Two equal links, one above the other, carry the bar that steadies the wafers in a pod. Each turns in snap bearings 3.3 mm wide at x = ±70 mm, in a frame whose uprights are 140.5 mm apart. The bar, 4 mm thick, snaps onto the link's free end with seats of the same width, and its back lies 3.05 mm behind their centres. In use that end lies 17.9 mm in front of the pivot and 6.5 mm below it; with the pod open it hangs 7.1 mm in front and 17.6 mm below, and the bar must rest there. The wafers push the bar back by 2 to 2.5 mm, and the pair of links should answer with about 7 N. The links work beside the wafers, without grease or metal, and stay loaded for months. 20,000 a year.

The two positions fix the link's length at 19 mm and its swing at 48°. Rather than add a spring, I let the link's own cross beam bend, and mould it in unfilled PEEK for low creep and clean running.

The beam is 5 mm wide and 2.4 mm thick between the bearings. The crank stiffens its middle, so only about 62 mm bends on each side, and its stiffness is 6 × 3700 × 25 / 62³ = 2.3 N/mm. In use the links slope by 20°, so the pair answers the bar with 2 × 2.3 × cos² 20° = 4.1 N/mm. The rods' play in their seats takes 0.5 mm of the push, so the beams bend by 1.5 to 2 mm and the pair answers with 4.1 × 1.5 to 4.1 × 2, or 6 to 8 N, about the 7 N asked. Each link carries up to 4.3 N, and the stress stays near 2.2 × 62 / 10 = 14 MPa.

In the middle a crank, 18 mm wide at the beam and 12 mm at the end, carries a 3 mm rod across a 4.4 mm slot, where the bar snaps on. The slot's closed end is placed so that the hanging bar's back rests on it. The 3 mm journals reach 4.3 mm past the beam's ends. Everything is symmetrical about the parting plane, which keeps the tool simple.

The model, in build123d:

```python
"""Link. A crank on a slender beam, which is the retainer's spring. With the door out, the bar's back rests on the end of the crank's slot."""

from math import cos, radians, sin
from build123d import *

PLAY = 0.3  # of moulded running fits


def pair(x, y):
    return [(x, y), (-x, y)]


UPRIGHT_X = 70
JOURNAL_L = 4
LINK_L, LINK_T, BEAM_W, CRANK_W, ROD_D, ROD_L = 19, 2.4, 5, 18, 3, 12
LINK_OPEN = 22
BAR_T = 4
JAW_T = 1.4
BAR_BACK = (ROD_D + PLAY) / 2 + JAW_T  # behind the rods
SUB = Mode.SUBTRACT

rest = LINK_L - (BAR_BACK + LINK_T / 2 * cos(radians(LINK_OPEN))) / sin(radians(LINK_OPEN))
with BuildPart() as link:
    with BuildSketch() as plan:
        Rectangle(2 * (UPRIGHT_X - PLAY), BEAM_W)
        Polygon(*pair(CRANK_W / 2, 0), *pair(-ROD_L / 2, LINK_L), align=None)
        fillet([v for v in plan.vertices() if abs(v.X) < CRANK_W and 0 < v.Y < BEAM_W], 3)
        with Locations((0, rest)):
            Rectangle(BAR_T + PLAY + 0.1, LINK_L, align=(Align.CENTER, Align.MIN), mode=SUB)
    extrude(amount=LINK_T / 2, both=True)
    with Locations(pair(UPRIGHT_X, 0)):
        Cylinder(ROD_D / 2, 2 * JOURNAL_L, rotation=(0, 90, 0))
    with Locations((0, LINK_L)):
        Cylinder(ROD_D / 2, ROD_L + 1, rotation=(0, 90, 0))

result = link.part
```
